- Carries a patient's head frame at the end of a couch that enters a treatment bore.
- Datum: middle of the frame's pivot line; ahead means into the bore.
- Two docks hold the frame: seats 22 mm below, 150 to 198 mm to either side, M6 screws at 177 and 190. Between them the frame's adapter needs a radius of 150.4, as it tilts by 20° either way.
- Two bars below: 40 mm wide, centred 120 to either side, tops 263 below. M10 screws 345, 475, 604 and 755 behind.
- Mattress support: underside 228 below; the pad on it is 610 wide and ends 270 behind.
- A 70 × 24 mm block on each side, its middle 167 behind and 3 below, on two M5 screws 16 ahead of and behind that middle.
- Couch: its side rails, 620 apart inside, reach forward to 567 behind. Its side guards, 8 thick and centred 322 to either side, reach to 221 behind at the top and 321 at the foot.
- Bore: with the couch as far in as treatment takes it, a funnel of about 45° narrows from radius 376 at 70 behind to radius 281 at 25 ahead. The support moves in an oval, ±80 across and ±90 in height; at its middle the pivot line lies 10 above the bore's axis.
- Load: 80 N, 140 ahead; the head may move 0.1 mm.
- 40 a year.

A deep scoop has to join two high docks to two low bars, round the patient's shoulders. Sand-cast A356 gives that shape in one stiff piece, and a pattern suits 40 a year. Walls are 16 mm, with 1.2° of draft on the sides.

The front wall is straight for 380 mm, then sweeps back by 42° on each side. It so follows the 45° funnel and keeps the support clear when it moves sideways. A round cut-out between the docks gives the adapter its room. Left as cast at radius 150.5, it would leave 0.1 mm when the frame is tilted, and a sand casting of this size varies by about 2 mm. So it is bored to radius 151.5, together with the dock seats, which leaves 1.1 mm.

Each dock seat lies on a boss. In the bare 16 mm wall, the M6 holes would leave under 2 mm of metal in front of the outer ones; the boss leaves 8 mm. It is 25 mm deep at the front, and reaches from 12 ahead of the pivot line to 22 behind and from the cut-out to 200 to the side. Its rear face runs down into the wall. The boss stays over 7 mm clear of the funnel: its lower outer corner reaches radius 284, where the funnel has 295 and slopes by 45°.

The floor runs back as a tongue 400 mm wide over the bars, under the mattress support. Four M10 holes are spot-faced and four countersunk, so the heads stay below the moving support.

Only the dock seats, the round cut-out, the underside where it lies on the bars, the spot faces and the holes are machined. Left as cast, the underside would rock on the bars. Movement of the head is estimated at 0.06 mm, bars included, and is still to be tested.

The part in FreeCAD (millimetres):

```python
"""Head support. X points across, Y ahead and Z up; the middle of the frame's pivot line lies at (0, -615, 890)."""

import math
import FreeCAD as App
import Part
from FreeCAD import Vector

DRAFT = 1.2
GUIDE_H = 55
BEAM_TOP_Z = 500
CHASSIS_Y = (-2628, -1194)
CHASSIS_T = 12
CRADLE_X, CRADLE_WALL, CRADLE_Z, CRADLE_SHOULDER_Z = 334, 16, (627, 912), 885
BOW = [(-596, 930, 0), (-618, 790, 200), (-850, 627, 250), (-2000, 627, 0)]  # y, z, radius of its middle line
BOW_FLAT_X, BOW_SWEEP = 190, 42
CRADLE_ARM = [(-830, 940, 0), (-846, 790, 200), (-945, 678, 40)]
TONGUE_X = 200
TONGUE_Y = (-1400, -1180)
BEARER_X = 120
SPOT_D = 24
SPOT_DEPTH = 1.5
BEARER_Y, BEARER_PITCH = (-1860, -930), 130  # y of the bars' two ends; spacing of their screws
KNOB_Y, KNOB_DROP = -782, 25
NECK_R = 150
DOCK_Z = 868
DOCK_AT = (-615, 890)
DOCK_EAR = 20
DOCK_END = 198
BORE_R = 151.5  # of the neck; the tilted adapter needs 150.4
DOCK_BOSS = [(12, 10), (11, -25), (-24, -53), (-22, 10)]  # y from the pivot line, z from the dock's seat; it ends in the wall, and the cuts trim its top and its inner side
Y = Vector(0, 1, 0)
Z = Vector(0, 0, 1)
SIDES = (1, -1)


def sin(a):
    return math.sin(math.radians(a))


def cos(a):
    return math.cos(math.radians(a))


def tan(a):
    return math.tan(math.radians(a))


def outline(corners, axis, at):
    """A face from corners (u, v) or (u, v, radius), square to an axis: u, v are y, z for X, x, z for Y and x, y for Z."""
    points = [{"X": Vector(at, c[0], c[1]), "Y": Vector(c[0], at, c[1]), "Z": Vector(c[0], c[1], at)}[axis] for c in corners]
    starts, ends, arcs = [], [], []
    for i, (p, c) in enumerate(zip(points, corners)):
        r = c[2] if len(c) > 2 else 0
        if not r:
            starts.append(p)
            ends.append(p)
            arcs.append(None)
            continue
        u = (points[i - 1] - p).normalize()
        v = (points[(i + 1) % len(points)] - p).normalize()
        half = u.getAngle(v) / 2
        start = p + u * (r / math.tan(half))
        end = p + v * (r / math.tan(half))
        middle = p + (u + v).normalize() * (r / math.sin(half) - r)
        starts.append(start)
        ends.append(end)
        arcs.append(Part.Arc(start, middle, end).toShape())
    edges = []
    for i, arc in enumerate(arcs):
        if arc:
            edges.append(arc)
        edges.append(Part.LineSegment(ends[i], starts[(i + 1) % len(starts)]).toShape())
    return Part.Face(Part.Wire(edges))


def prism(corners, axis, span):
    """An outline drawn out along X (the corners are y, z), Y (x, z) or Z (x, y)."""
    a, b = sorted(span)
    way = {"X": Vector(1, 0, 0), "Y": Y, "Z": Z}[axis]
    return outline(corners, axis, a).extrude(way * (b - a))


def rod(at, way, d, length):
    return Part.makeCylinder(d / 2, length, at, way)


def both_ways(half):
    """Corners of the right half, from below upward, and those of the left."""
    return half + [(-c[0], *c[1:]) for c in half[::-1]]


PITCH = {6: 1}
CLEARANCE = {10: 11}
COUNTERSINK = 2.24  # ISO 10642: the head across, in diameters

FLOOR_Z = BEAM_TOP_Z + GUIDE_H + CHASSIS_T
TONGUE_TOP, WASHER_T = CRADLE_Z[0] + CRADLE_WALL - SPOT_DEPTH, 2  # in the spot faces
BEARER_SCREWS = [Vector(s * BEARER_X, y, TONGUE_TOP + WASHER_T) for s in SIDES for y in (TONGUE_Y[0] + 30, CHASSIS_Y[1] - 25)]
BEARER_NOSE_SCREWS = [Vector(s * BEARER_X, BEARER_Y[1] - 30 - BEARER_PITCH * k, CRADLE_Z[0] + CRADLE_WALL) for s in SIDES for k in range(2)]


def bow_body(wall, sweep):
    """All that lies inside the bow, flat across the middle (0) or swept back at a side (1, -1)."""
    lean = sweep * tan(BOW_SWEEP)
    normals = [Vector(b[1] - a[1], a[0] - b[0], 0).normalize() for a, b in zip(BOW, BOW[1:])]
    shifts = [wall * math.sqrt(1 + (lean * n.x) ** 2) for n in normals]
    corners = [Vector(BOW[0][0], BOW[0][1], 0) + normals[0] * shifts[0]]
    for (y, z, _), m, n, a, b in zip(BOW[1:], normals, normals[1:], shifts, shifts[1:]):
        det = m.x * n.y - m.y * n.x
        corners.append(Vector(y + (a * n.y - b * m.y) / det, z + (b * m.x - a * n.x) / det, 0))
    corners.append(Vector(BOW[-1][0], BOW[-1][1], 0) + normals[-1] * shifts[-1])
    profile = [(c.x, c.y, max(r - wall, 0)) for c, (_, _, r) in zip(corners, BOW)] + [(BOW[-1][0], BOW[0][1] + 10)]
    if not sweep:
        return prism(profile, "X", (-400, 400))
    face = outline(profile, "X", -400 * sweep).translated(Vector(0, (400 + BOW_FLAT_X) * abs(lean), 0))
    return face.extrude(Vector(800 * sweep, -800 * abs(lean), 0))


def cradle_hull(wall):
    low, top = CRADLE_Z
    foot_x = CRADLE_X - (top - low) * tan(DRAFT) - wall
    flanks = both_ways([(foot_x, low + wall, 40 - wall), (foot_x + (top + 10 - low - wall) * tan(DRAFT), top + 10, 0)])
    hull = prism(flanks, "Y", (TONGUE_Y[0] - 30, -500))
    for sweep in (0, 1, -1):
        hull = hull.common(bow_body(wall, sweep)).Solids[0]
    return hull


def cradle_cuts():
    """What the casting's core takes from the bowl: the sides behind the arms, the tongue's cheeks, the neck and the top."""
    low, top = CRADLE_Z
    arms = [*CRADLE_ARM, (TONGUE_Y[0] - 60, CRADLE_ARM[-1][1]), (TONGUE_Y[0] - 60, CRADLE_ARM[0][1])]
    rim = both_ways([(NECK_R, DOCK_Z - 1), (NECK_R, DOCK_Z), (DOCK_END + 3, DOCK_Z), (DOCK_END + 3, CRADLE_SHOULDER_Z), (285, CRADLE_SHOULDER_Z, 30), (305, top, 10), (360, top), (360, top + 28)])
    foot = both_ways([(360, TONGUE_Y[0] - 60), (360, TONGUE_Y[1]), (TONGUE_X, TONGUE_Y[1], 20), (TONGUE_X, TONGUE_Y[0], 20)])
    return [prism(arms, "X", (-360, 360)), prism(rim, "Y", (-900, -560)), rod(Vector(0, -800, DOCK_AT[1]), Y, 2 * BORE_R, 240), prism(foot, "Z", (low - 10, top))]


def cradle_blank():
    casting = cradle_hull(0).cut(cradle_hull(CRADLE_WALL))
    boss = [(DOCK_AT[0] + y, DOCK_Z + z) for y, z in DOCK_BOSS]
    for s in SIDES:
        casting = casting.fuse(prism(boss, "X", (s * (NECK_R - 20), s * (DOCK_END + 2))))  # metal round the docks' screws
    casting = casting.removeSplitter()
    for tool in cradle_cuts():
        casting = casting.cut(tool)
    return casting.removeSplitter()


holes = []
for p in BEARER_SCREWS:
    holes.append(rod(p, -Z, CLEARANCE[10], TONGUE_TOP + WASHER_T - FLOOR_Z))
    holes.append(rod(p - Z * WASHER_T, Z, SPOT_D, 5))

dock_depth = math.ceil(20 - 10 + 1.5 * PITCH[6])
for s in SIDES:
    for x in (NECK_R + DOCK_EAR + 7, DOCK_END - 8):
        holes.append(rod(Vector(s * x, DOCK_AT[0], DOCK_Z), -Z, 6, dock_depth))
    # the knobs' screws stand square to the drafted flank
    for y in (KNOB_Y + 16, KNOB_Y - 16):
        seat = Vector(s * (CRADLE_X - KNOB_DROP * tan(DRAFT)), y, CRADLE_Z[1] - KNOB_DROP)
        holes.append(rod(seat, Vector(-s * cos(DRAFT), 0, sin(DRAFT)), 5, CRADLE_WALL + 2))

head_r, hole_r = COUNTERSINK * 10 / 2, CLEARANCE[10] / 2
for p in BEARER_NOSE_SCREWS:
    holes.append(rod(p, -Z, CLEARANCE[10], CRADLE_WALL))
    holes.append(Part.makeCone(head_r, hole_r, head_r - hole_r, p, -Z))

cradle = cradle_blank()
for hole in holes:
    cradle = cradle.cut(hole)

result = cradle.removeSplitter()
Part.show(result)
```
